In a robot joint, a brake star must be able to slip on the motor shaft when the brake catches it, and this part carries the star. Heights count from a shoulder on the shaft, above which its end is 23.04 mm across and 7 mm long, and hollow with a 20 mm bore. The star, 2 mm thick with a 28.3 mm bore, has its underside at 6 mm; a dry friction ring, 38 mm across and 1 mm thick, lies on top of it, and a wave spring below, 2.4 mm high, presses with 250 N. A code disc of 28 mm bore, 0.8 mm thick, must have its top at 11.5 mm, and a bearing of 18 × 24 × 4 for an inner shaft ends at the same height. The shaft turns at up to 3,030 rpm, and the star slips at about 1.9 N m. Sixty are needed a year.

Six parts sit on a ring 11.5 mm high, and the disc and the bearing must run true to the shaft. So it is turned, with the bore, the bearing's seat and the disc's step cut in one chucking.

The hub is pressed onto the shaft with 0.04 mm of interference, up to the shoulder. That holds roughly 20 N m, ten times what the clutch passes on, so no key is needed. The press fit stretches the 2.5 mm wall with about 140 MPa, and more at the circlip's groove, where 1.8 mm is left. C45 steel bears that, and stands the friction ring's rubbing.

A flange of 38 mm backs the whole friction ring. Below it the star runs on the 28 mm barrel, and a standard 28 mm circlip holds the spring at its fitted height. On top of the flange, a 0.8 mm step centres the code disc, which is glued on. The bearing's seat, 4 mm deep, is bored into the same end. Oil protects the steel only until assembly, and is then washed off. The friction ring works dry, at a friction of 0.3; with oil, at about 0.1, the star would slip at roughly 0.8 N m, and the joint could sink under its load. The disc's glue needs clean steel too, and inside the closed joint bare steel stays dry.

The model, in FreeCAD:

```python
"""Large brake hub. The shaft's shoulder, from which the brief counts heights, lies at z = 5; z points to the shaft's end."""

import FreeCAD as App
import Part
from FreeCAD import Vector

BEARING_PRESS = 0.005


class LARGE:
    shaft_end = 11.5
    pilot = (9, 12, 4)
    clutch = (14, 19)

    class circlip:
        groove = 26.6
        t = 1.5


STAR_T = 2
LINING_T = 1
DISC_T = 0.8
CLUTCH_SPRING = (2.4, 4)
HUB_RISE = 5
STAR_RISE = 11
DISC_RISE = 16.5


def chamfered(corners):
    """The corners of an outline; one with a third number is chamfered by that much."""
    points = []
    for k, corner in enumerate(corners):
        here = Vector(corner[0], 0, corner[1])
        sides = (corners[k - 1], corners[(k + 1) % len(corners)]) if len(corner) > 2 else ()
        points += [here + (Vector(side[0], 0, side[1]) - here).normalize() * corner[2] for side in sides] or [here]
    return points


def outline(corners):
    points = chamfered(corners)
    return Part.Face(Part.makePolygon(points + points[:1]))


def band(r0, r1, z0, z1):
    """The section of a plain ring."""
    return [(r0, z0), (r1, z0), (r1, z1), (r0, z1)]


def circlip_rise(m):
    return STAR_RISE - CLUTCH_SPRING[0] - m.circlip.t


def circlip_groove(m):
    """DIN 471: radius, lower and upper wall."""
    return m.circlip.groove / 2, circlip_rise(m), circlip_rise(m) + m.circlip.t + 0.1


def brake_hub_profile(m):
    (r, flange), under, over, seat = m.clutch, STAR_RISE + STAR_T + LINING_T, DISC_RISE - DISC_T, DISC_RISE - m.pilot[2]
    return [(m.shaft_end, HUB_RISE, 0.2), (r, HUB_RISE, 0.3), (r, under), (flange, under, 0.2), (flange, over, 0.2), (r, over), (r, DISC_RISE, 0.2),
            (m.pilot[1] - BEARING_PRESS, DISC_RISE, 0.3), (m.pilot[1] - BEARING_PRESS, seat), (m.shaft_end, seat)]


m = LARGE

r, z0, z1 = circlip_groove(m)
hub = outline(brake_hub_profile(m)).revolve(Vector(0, 0, 0), Vector(0, 0, 1), 360)
groove = outline(band(r, m.clutch[1], z0, z1)).revolve(Vector(0, 0, 0), Vector(0, 0, 1), 360)

result = hub.cut(groove)
Part.show(result)
```
